A teaching robot needs a drawer in its side for loose bits, opened and closed by a push. Datum: middle of the face's lower edge; heights upward, depths inward, in mm.

- The side opening is 78 wide at its top, 60.5 up, and widens downward by 0.6 degrees a side. The robot's side leans inward by 0.6 degrees, and the face should follow it.
- Ledges at height 2 carry the drawer, 32 to 43 either side of the middle, from 4.4 deep inward.
- Fixed rails 1.6 wide lie over it at height 60.5, 33 either side of the middle, with rungs from there out to the opening's sides. It must not tip when half open.
- A bought push latch has its mouth 47.6 deep, centred 57.8 up. It grips a tongue with a neck 3.6 wide and 5 long and a head 4.6 wide and 4 long, and holds 40 N.
- A push needs 2.5 of travel before the drawer meets stops 47.1 deep.
- Indoor use; 1,000 a year.

An open tray with a shaped tongue suits moulding in ABS, and 1,000 a year justifies the tool, which has one slide.

The face is 77.4 wide at the top and flares downward with the opening, leaving about 0.3 a side. The back stands 44.6 deep, which leaves the 2.5 of push travel.

Two runners, 2.4 wide and 0.5 high at ±35, slide on the ledges, so the whole floor doesn't rub. Sides and back rise 1 above the 59 mm face and run 0.5 under the rails; that small gap keeps the drawer level as it comes out.

The latch's tongue is moulded on at the rim, 2.4 thick. Its head is 0.5 wider a side, so 40 N on 2.4 mm² gives 17 MPa.

Side walls are 1.6, the face 1.8 at its top and 2.95 at the tray's floor, and the back, which carries the tongue, 2.5. The back is closed: through two 15 x 18 windows that start 4.9 above the tray's floor, loose screws and nuts could fall into the robot and short its boards, and the tool would need a second slide behind. The face has a rounded notch.

The model, in build123d:

```python
"""Notched box. The origin is the middle of the face's lower edge; z points up and y outward, so depths are negative y."""

from math import radians, tan
from build123d import *

DRAFT = 0.6
WALL = 2.5
BODY_W = 200
BODY_Z = 18  # lower edge of the robot's side, above the ground
BOX_W = 77.4  # at the top of its face
BOX_H = 59
BOX_RIM = (1, 20)  # sides and back rise behind the face: height, lead-in in degrees
BOX_DEEP = {1: 51, -1: 44}  # by side of the robot; this drawer is on side -1
BOX_WALL = 1.6
BOX_FRONT = 1.8
BOX_BACK = 2.5  # closed, so that loose bits can't fall through to the robot's boards
BOX_MARGIN = 0.3  # of the face round the sides
BOX_RUNNER = (2.4, 0.5, 35)  # width, height, from the middle
BOX_NOTCH = (5, 5.5)  # width, height
STRIKER = (3.6, 4.6, 5, 4)  # neck and head widths, neck and head lengths
STRIKER_T = 2.4
FLOOR_Z = 20  # top of the ledges, above the ground
SIDES = (-1, 1)


def lean(height, angle=DRAFT):
    return height * tan(radians(angle))


def drafted(sketch, wide_z, narrow_z, angle=DRAFT):
    """The sketch stands at wide_z and narrows by the draft angle toward narrow_z."""
    solids = [Solid.extrude_taper(face, (0, 0, abs(narrow_z - wide_z)), angle) for face in sketch.faces()]
    return [(solid if narrow_z > wide_z else solid.mirror(Plane.XY)).moved(Pos(0, 0, wide_z)) for solid in solids]


BOX_BACK_Y = {s: BODY_W / 2 - lean(BOX_H) - BOX_DEEP[s] for s in SIDES}  # at its rim
BOX_FLOOR_Z = FLOOR_Z - BODY_Z + BOX_RUNNER[1]  # its underside


def box_back(side):
    return BOX_BACK_Y[side] - BODY_W / 2


def box_face(thickness, reach=0):
    """The slab of the box's face, which leans with the body's side, and reach beyond it."""
    with BuildPart() as slab:
        with BuildSketch(Plane.YZ):
            low, high = -6, BOX_H + 6
            Polygon((reach - lean(low), low), (reach - lean(high), high), (-thickness - lean(high), high), (-thickness - lean(low), low), align=None)
        extrude(amount=BOX_W / 2 + 6, both=True)
    return slab.part


def box_outline(side, share):
    """What lies inside that share of the walls, at the top of the face."""
    front, back = -lean(BOX_H) - max(share * BOX_FRONT, 0.3), box_back(side) + share * BOX_BACK
    with BuildSketch() as outline:
        with Locations((0, back)):
            Rectangle(BOX_W - 2 * BOX_MARGIN - 2 * share * BOX_WALL, front - back, align=(Align.CENTER, Align.MIN))
        fillet(outline.vertices().group_by(Axis.Y)[0], 2.2 - 0.8 * share)
    return outline.sketch


def box_room(side, share=1):
    return drafted(box_outline(side, share), BOX_H, BOX_FLOOR_Z + share * BOX_WALL)


def box_rim(side):
    """It runs under the rails, and ends behind the body's wall."""
    height, lead_in = BOX_RIM
    with BuildSketch() as rim:
        add(box_outline(side, 0))
        add(box_outline(side, 1), mode=Mode.SUBTRACT)
        Rectangle(BOX_W, 2 * (lean(BOX_H) + WALL), mode=Mode.SUBTRACT)
    return drafted(rim.sketch, BOX_H, BOX_H + height, lead_in)


def box_notch():
    with BuildPart() as cut:
        with BuildSketch(Plane.XZ):
            with Locations((0, BOX_H)):
                SlotOverall(2 * BOX_NOTCH[1], BOX_NOTCH[0], rotation=90)
        extrude(amount=BOX_FRONT + 1.5)
    return cut.part


side = -1

neck, head, neck_l, head_l = STRIKER
back = box_back(side)
with BuildPart() as box:
    with BuildSketch(Plane.XZ):
        top, foot = BOX_W / 2, BOX_W / 2 + lean(BOX_H)
        Polygon((-foot, 0), (foot, 0), (top, BOX_H), (-top, BOX_H), align=None)
    extrude(amount=2 * BOX_FRONT)
    add(box_face(BOX_FRONT), mode=Mode.INTERSECT)
    add(box_room(side, 0))
    with BuildSketch(Plane.XY.offset(BOX_H)):  # striker for the latch
        half = [(neck / 2, 1), (neck / 2, -neck_l), (head / 2, -neck_l), (head / 2, -neck_l - 1), (neck / 2 - 0.6, -neck_l - head_l)]
        Polygon(*[(-x, back + y) for x, y in half], *[(x, back + y) for x, y in reversed(half)], align=None)
    extrude(amount=-STRIKER_T)
    wide, high, across = BOX_RUNNER
    with BuildSketch(Plane.YZ.offset(-wide / 2)):  # with a lead-in at the back
        Polygon((back + 2.5, BOX_FLOOR_Z), (back + 5, BOX_FLOOR_Z - high), (-1, BOX_FLOOR_Z - high), (-1, BOX_FLOOR_Z), align=None)
    rail = extrude(amount=wide, mode=Mode.PRIVATE)
    with Locations(*[(s * across, 0) for s in SIDES]):
        add(rail)
    add(box_room(side), mode=Mode.SUBTRACT)
    add(box_rim(side))
    if side < 0:
        add(box_notch(), mode=Mode.SUBTRACT)

result = box.part
```
